On an instrument's left side a lift-off door covers most of the height. This part closes what remains below and behind it. Datum: bench level, middle of the base's front; x right, y back, z up, in mm.
- Below the door: z 16 to 32.5, y −1.5 to 418. Behind it: y 382.5 to 418, up to the top cover at z = 184.
- Outer face flush with the door at x = −172.5.
- A steel lip with its face at x = −166.5, y 30–188, has M3 nuts at y = 45.5 and 174, z = 24.5.
- A tube rack slides out forwards past it, with its side at x = −162.3, for y below 190. The rack's front, at y −12 to 1.3, is wider and reaches x = −165.5.
- At the rear top, 1.3 mm is free between the top cover's skirt (inner face x = −160) and the steel behind.
- A safety lever's nose reaches x = −163 at the rear, z = 31 upwards, and slides 8 to the right.
- Hand loads only; flame class V0; 1,500 a year.

Strip and rear post are one L-shaped moulding in PC-ABS V0: a joint at the corner would show, and the post would need screws of its own. It is a hollow channel with 2.5 walls, which keeps the long strip straight.

Both nuts lie in the front half. The top of the rear post is held by a tongue 1.1 thick and 21.5 long, which reaches 3 mm up behind the top cover's skirt.

The post's foot, 160 mm lower, has a tongue of its own. Without it the strip alone would hold the foot. Just behind the second nut the strip is only 5.9 deep, with a section modulus of 38 mm³, so 10 N outward at the foot, 220 mm away, would give 2,200 / 38 = 58 N/mm², about the yield of PC-ABS. The tongue is 2 thick (x −159.9 to −157.9), at y 396–402, and reaches down to z = 13 behind the base's side wall, whose inner face is at x = −160. The same 10 N acts at most 3 mm below the middle of the tongue's root, which is 6 wide and 2.5 high, and gives 30 / 6.25 = 5 N/mm² there. A bevel at the tip leads the tongue in. The frame goes on before the top cover, raised by 3.5 mm, with the safety lever slid to the right, and is lowered into place.

The rack leaves little room at the front, so up to y = 193.5 the inner edge is cut back to x = −166.6. Behind that the channel has its full depth of 12.6. The screw heads sit in wells 6 wide and 2.5 deep, and bosses behind them bear on the steel lip.

A notch in the rear wall clears the lever's nose. Edges where the mould's halves shut on each other lean 3°, so they don't scrape.

The model, in FreeCAD:

```python
"""Left frame."""

import math
import FreeCAD as App
import Part
from FreeCAD import Vector

WIDTH = 345
DEPTH = 418
SIDE = WIDTH / 2
WALL = 2.5
DRAFT = 1
COVE, SHUT_DRAFT = WALL / 2, 3  # the covers' inside corners, and the lean of edges at which a mould's halves shut on each other
PANEL_Z0 = 16
PANEL_Z1 = 184
PANEL_Y0 = -1.5
PANEL_IN = 159.9
EYE_X, EYE_Z = 168.5, (20, 27.7)
STRIP_TOP = 32.5
POST_Y = 382.5
PANEL_LOW = PANEL_Z0 + 0.2
PANEL_SCREW_Z = 24.5
LEFT_SCREWS = (45.5, 174)
LEFT_SEAT, LIP_X = -170, -166.5
STRIP_STEP = (LIP_X - 0.1, 193.5)
DOOR_GATE = (-169, 210)
GATE_ROOM = 20
STRIP_GATE_Y = STRIP_STEP[1] - 8  # under the strip where it overhangs the base
CLEAR_M3 = 3.4
LEVER_NOSE = (-163, 31)
X_AXIS = Vector(1, 0, 0)


def outline(points, x, inset=0):
    """A right-angled outline of (y, z) points, counterclockwise, in the plane at x; a third number rounds that corner."""
    corners = [Vector(x, p[0], p[1]) for p in points]
    turns = []
    for i, p in enumerate(points):
        before = (corners[i] - corners[i - 1]).normalize()
        after = (corners[(i + 1) % len(corners)] - corners[i]).normalize()
        corner = corners[i] + X_AXIS.cross(before + after) * inset
        r = p[2] - inset if len(p) == 3 else 0
        if r > 0:
            middle = corner + (after - before) * (r * (1 - math.sqrt(0.5)))
            turns.append([corner - before * r, middle, corner + after * r])
        else:
            turns.append([corner])
    edges = []
    for i, turn in enumerate(turns):
        if len(turn) == 3:
            edges.append(Part.Arc(*turn).toShape())
        edges.append(Part.LineSegment(turn[-1], turns[(i + 1) % len(turns)][0]).toShape())
    return Part.Wire(edges)


def prism(points, span, draft, inset=0):
    """Raises an outline along x from span[0] to span[1]; it narrows on the way."""
    lean = abs(span[1] - span[0]) * math.tan(math.radians(draft))
    return Part.makeLoft([outline(points, span[0], inset), outline(points, span[1], inset + lean)], True, True)


def block(x, y, z, draft):
    return prism([(y[0], z[0]), (y[1], z[0]), (y[1], z[1]), (y[0], z[1])], x, draft)


def rounds(centres, d, span, draft):
    height = span[1] - span[0]
    tip = d / 2 - height * math.tan(math.radians(draft))
    return [Part.makeCone(d / 2, tip, height, Vector(span[0], y, z), X_AXIS) for y, z in centres]


def about(middle, size):
    return middle - size / 2, middle + size / 2


def rear_eye():
    """The D-shaped opening low in a side panel's rear wall."""
    eye = block((-PANEL_IN, -EYE_X), (DEPTH - WALL - 2, DEPTH + 2), EYE_Z, SHUT_DRAFT)
    edges = [e for e in eye.Edges if e.CenterOfMass.x < -EYE_X + 0.01 and e.BoundBox.ZLength < 0.01]
    return eye.makeFillet(3, edges)


def left_notches():
    return [
        rear_eye(),
        block((-PANEL_IN, STRIP_STEP[0]), (-10, STRIP_STEP[1]), (-10, 40), SHUT_DRAFT),  # room for the tray and the chassis lip
        block((STRIP_STEP[0], -SIDE + WALL), (-5, 4), (PANEL_Z0 + 4.2, STRIP_TOP - 5), SHUT_DRAFT),
        block((-PANEL_IN, LEVER_NOSE[0] - 1), (DEPTH - WALL - 1, DEPTH + 1), (LEVER_NOSE[1] - 0.5, LEVER_NOSE[1] + 17), SHUT_DRAFT),  # for the safety lever's nose
        block((-PANEL_IN, DOOR_GATE[0]), about(DOOR_GATE[1], GATE_ROOM), (STRIP_TOP - WALL - 1.5, STRIP_TOP + 1.5), SHUT_DRAFT),  # under the side door's gate
    ]


left_plan = [(PANEL_Y0, PANEL_LOW), (DEPTH, PANEL_LOW, 2), (DEPTH, PANEL_Z1, 2), (POST_Y, PANEL_Z1), (POST_Y, STRIP_TOP), (PANEL_Y0, STRIP_TOP)]

frame = prism(left_plan, (-PANEL_IN, -SIDE), DRAFT)
outer_edges = [e for e in frame.Edges if e.CenterOfMass.x < -SIDE + 0.01]
frame = frame.makeFillet(1, [max(outer_edges, key=lambda e: e.CenterOfMass.y)])

pocket = prism(left_plan, (-PANEL_IN, -SIDE + WALL), DRAFT, WALL)
pocket = pocket.makeFillet(COVE, [e for e in pocket.Edges if e.CenterOfMass.x < -PANEL_IN - 0.1])
frame = frame.cut(pocket)
for notch in left_notches():
    frame = frame.cut(notch)

pad = block((STRIP_STEP[0], -SIDE + WALL), about(STRIP_GATE_Y, GATE_ROOM - 8), (PANEL_LOW, PANEL_LOW + 1), DRAFT)  # the gate is trimmed on this pad
top_tongue = Part.makeBox(1.1, DEPTH - 8 - (POST_Y + 6), WALL + 3, Vector(-PANEL_IN, POST_Y + 6, PANEL_Z1 - WALL))
foot, tip = PANEL_LOW + WALL, PANEL_Z0 - 3
points = [(-PANEL_IN, foot), (-PANEL_IN + 2, foot), (-PANEL_IN + 2, tip), (-PANEL_IN + 0.6, tip), (-PANEL_IN, tip + 1.5)]
profile = Part.makePolygon([Vector(x, 396, z) for x, z in points + points[:1]])
foot_tongue = Part.Face(profile).extrude(Vector(0, 6, 0))  # this tongue holds the post's foot behind the base's side wall

screws = [(y, PANEL_SCREW_Z) for y in LEFT_SCREWS]
for piece in [pad, top_tongue, foot_tongue] + rounds(screws, 8.6, (-SIDE + WALL, LIP_X), DRAFT):
    frame = frame.fuse(piece)
for hole in rounds(screws, 6, (-SIDE, LEFT_SEAT), DRAFT):
    frame = frame.cut(hole)
for y, z in screws:
    frame = frame.cut(Part.makeCylinder(CLEAR_M3 / 2, LIP_X + SIDE, Vector(-SIDE, y, z), X_AXIS))

result = frame.removeSplitter()
Part.show(result)
```
